Design the rain cover for a drone's battery deck. Datum: deck centre and upper face, x across, y aft, mm. The deck's edge runs through (±227, ±30), (±197, ±155) and (±129, ±186). Along it lies a foam gasket, 6 wide and 4 high, which the cover should squeeze to 2.8.

Inside stand three strapped batteries, filling x ±145, y −80 to 120, up to 130 high. Their plugs, at y 140 to 158 and x ±76, reach 40; the leads rise from there to the batteries' rear faces, 80 up.

Two bought hinges, 36 wide, lie against the front wall at x = ±96; each takes two 4 mm rivets, ±11 from its middle and 12 up. A hasp at the rear closes on an M4 stud at x = 0, 24 up. The hinges lean 3° inward from upright. Crews open it for every battery change, in sun, rain and propeller wash. 150 a year.

At 150 a year an injection mould for a cover this size would weigh on every piece, so I vacuum-form it over one raised tool. ASA keeps its colour and toughness in the sun; the shell is 2 mm on average. Forming doubles the sheet's area, from about 0.15 to 0.30 m², so it starts as 4 mm sheet.

Forming sets the shape. The lower walls lean 3°, which releases the tool and matches the hinges. Above 62 mm they lean in by 22° at the sides and 26° at the ends. The edges between the walls, and from walls to top, are rounded by 5 mm, so the sheet does not thin sharply there.

The top is 154 mm high. A channel runs along it with its floor at 140 mm, which leaves 8 mm over the straps. Channel and side creases break up the flat areas and stiffen them against wash.

The rim is trimmed 2.8 mm above the deck, to squeeze the foam. Five 4.2 mm holes, drilled in a jig, take the hinge rivets and the stud.

CAD program (CadQuery, mm):

```python
"""Canopy."""

from math import cos, radians, sin, tan
import cadquery as cq

ROTOR_R = 950
ROOT_R = 227
HEADINGS = (0, 65, 115, 180, 245, 295)  # the front and rear arms stand 25 degrees off the flight line
WALL_WING = 15
ROOT_W = 60
CANOPY_H, CANOPY_BAND, CANOPY_WALL, CANOPY_EDGE, CANOPY_RIM = 154, 62, 2, 5, 2.8
CANOPY_DRAFT, CANOPY_END_LEAN, CANOPY_SIDE_LEAN = 3, 26, 22
SHOULDER_X, SHOULDER_SLOPE = 115, 17
CHANNEL_Z, CHANNEL_W, CHANNEL_Y, CHANNEL_FLARE, SCOOP_SLOPE = 140, 108, 120, 42, 28
CREASE_Z, CREASE_H = 86, 7
HINGE_X = 96
HINGE_RIVET = 11
LEAF_RIVET_Z = 12
STUD_Z = 24
X = cq.Vector(1, 0, 0)
Y = cq.Vector(0, 1, 0)
Z = cq.Vector(0, 0, 1)
BIG = 1000


def polar(r, angle):
    return r * cos(radians(angle)), r * sin(radians(angle))


def both_sides(half):
    """The corners of an outline that is symmetric about u = 0."""
    return list(half) + [(-u, v) for u, v in half[::-1]]


def root_point(k, y):
    """A point at the root of arm k, y to the side of the arm's middle."""
    rotor_x, rotor_y = polar(ROTOR_R, 60 * k)
    along_x, along_y = polar(ROTOR_R - ROOT_R, HEADINGS[k])
    side_x, side_y = polar(y, HEADINGS[k] + 90)
    return rotor_x - along_x + side_x, rotor_y - along_y + side_y


BODY_QUARTER = [root_point(k, y) for k, y in ((0, ROOT_W / 2), (1, -ROOT_W / 2), (1, ROOT_W / 2 + WALL_WING))]
BODY_OUTLINE = both_sides([(x, -y) for x, y in BODY_QUARTER[::-1]] + BODY_QUARTER)
END_X, END_Y = BODY_QUARTER[2]
SIDE_L = (cq.Vector(*BODY_QUARTER[1]) - cq.Vector(*BODY_QUARTER[0])).Length


def leaning(at, out, angle):
    normal = out * cos(radians(angle)) + Z * sin(radians(angle))
    return cq.Plane(origin=at, xDir=Z.cross(out), normal=normal)


def canopy_body(inset):
    """The canopy's outside (inset 0) or the room in it, as a solid that runs on below the rim."""
    facets = [leaning(cq.Vector(side * SHOULDER_X, 0, CANOPY_H), X * side, 90 - SHOULDER_SLOPE) for side in (-1, 1)]
    creases = []
    for a, b in zip(BODY_OUTLINE, BODY_OUTLINE[1:] + BODY_OUTLINE[:1]):
        a, b = cq.Vector(*a), cq.Vector(*b)
        out, middle = (b - a).normalized().cross(Z), (a + b) * 0.5
        lean = CANOPY_END_LEAN if abs(out.y) > 0.5 else CANOPY_SIDE_LEAN
        band = middle + Z * CANOPY_BAND - out * (CANOPY_BAND * tan(radians(CANOPY_DRAFT)))
        facets += [leaning(middle, out, CANOPY_DRAFT), leaning(band, out, lean)]
        if 0.1 < abs(out.y) < 0.5:
            rise = CREASE_Z + CREASE_H - CANOPY_BAND
            creases.append(leaning(band + Z * rise - out * (rise * tan(radians(lean))), out, CANOPY_DRAFT))

    core = (
        cq.Workplane(origin=(0, 0, -10))
        .rect(2 * ROOT_R, 2 * END_Y)
        .extrude(CANOPY_H - CANOPY_EDGE + 10)
    )
    for facet in facets:
        core = core.cut(cq.Workplane(facet).workplane(offset=-CANOPY_EDGE).rect(BIG, BIG).extrude(BIG / 2))
    body = core.solids().shell(CANOPY_EDGE - inset).union(core)

    # The crease along each flank
    foot = -CREASE_H - inset * tan(radians(22.5))
    for crease in creases:
        across = cq.Plane(origin=crease.origin, xDir=crease.zDir, normal=crease.zDir.cross(Z))
        body = body.cut(
            cq.Workplane(across)
            .polyline([(-inset, foot), (20 - inset, foot - 20), (20 - inset, 2 * CREASE_H), (-inset, 2 * CREASE_H)])
            .close()
            .extrude(SIDE_L, both=True)
        )

    # The channel along the top, which falls away at both ends
    flank, flare = CHANNEL_W / 2 + inset / cos(radians(CHANNEL_FLARE)), tan(radians(CHANNEL_FLARE))
    channel = (
        cq.Workplane("XZ")
        .polyline(both_sides([(flank - 45 * flare, CHANNEL_Z - 45), (flank + 20 * flare, CHANNEL_Z + 20)]))
        .close()
        .extrude(END_Y, both=True)
    )
    knee, floor = CHANNEL_Y - inset * tan(radians(SCOOP_SLOPE / 2)), CHANNEL_Z - inset
    side = both_sides([(knee, floor), (knee + 60, floor - 60 * tan(radians(SCOOP_SLOPE))), (knee + 60, CANOPY_H + 10)])
    profile = cq.Sketch().polygon(side + side[:1]).vertices(">>Y[1]").fillet(8 - inset).reset()
    scoop = cq.Workplane("YZ").placeSketch(profile).extrude(CHANNEL_W, both=True)
    return body.cut(channel.intersect(scoop))


def wall_holes(out, points):
    """Holes through the canopy's end wall that faces out, at points (across, up the wall)."""
    return (
        cq.Workplane(leaning(out * END_Y, out, CANOPY_DRAFT))
        .workplane(offset=1)
        .pushPoints(points)
        .circle(4.2 / 2)
        .extrude(-5)
    )


# two hinges, and the hasp behind
CANOPY_RIVETS = [(x + side * HINGE_RIVET, LEAF_RIVET_Z) for x in (-HINGE_X, HINGE_X) for side in (-1, 1)]
CANOPY_STUD = (0, STUD_Z)

canopy = (
    canopy_body(0)
    .cut(canopy_body(CANOPY_WALL))
    .cut(cq.Workplane(origin=(0, 0, CANOPY_RIM)).rect(BIG, BIG).extrude(-100))
    .cut(wall_holes(Y * -1, CANOPY_RIVETS))
    .cut(wall_holes(Y, [CANOPY_STUD]))
)

result = canopy
```
